The sliding arm of an overhead robot is a long box of thin sheet on a flat steel sole. Both ends need a wall that keeps the box square, and lines must pass through the front one.

- Opening: 154.7 mm wide and 183.3 mm high above the sole; the upper corners have a 4 mm inside radius.
- The box's sheet is 2.66 mm thick. The wall is welded in and must not stand out past its end.
- Four 6 mm air hoses and three thin leads leave side by side, about 45 mm wide together, near mid-height. They flex slightly, so the edge must take a rubber grommet.
- Indoors, painted.
- 120 a year; front and rear may be the same part.

I cut the wall to the opening itself, 154.7 × 183.3 mm with 4 mm upper corners, so the box is pulled square against it before welding. It sits flush with the end of the box.

It is S235 of the same 2.66 mm thickness as the box. Equal sheets heat evenly, which helps against burning through at the seam.

The lines need 45 mm. A 70 mm hole with a grommet leaves 64 mm, enough to thread the hoses one by one. It lies in the middle of the plate, 42 mm from either side, so a wide frame of metal remains to hold the corners.

Both ends use the same laser-cut blank. The hole isn't needed at the rear, but a second drawing would save nothing.

The model, in CadQuery:

```python
"""Ram end plate."""

import math
import cadquery as cq

T2_7 = 2.66
RAM_W = 160
RAM_H = 186
RAM_END_HOLE = 70


def bend_radius(thick):
    return math.ceil(thick * 1.2)


half, high = RAM_W / 2 - T2_7, RAM_H - T2_7

result = (
    cq.Workplane("XY")
    .box(2 * half, high, T2_7, centered=(True, False, False))
    .edges("|Z and >Y")
    .fillet(bend_radius(T2_7))
    .cut(cq.Workplane("XY").center(0, high / 2).circle(RAM_END_HOLE / 2).extrude(T2_7))
)
```
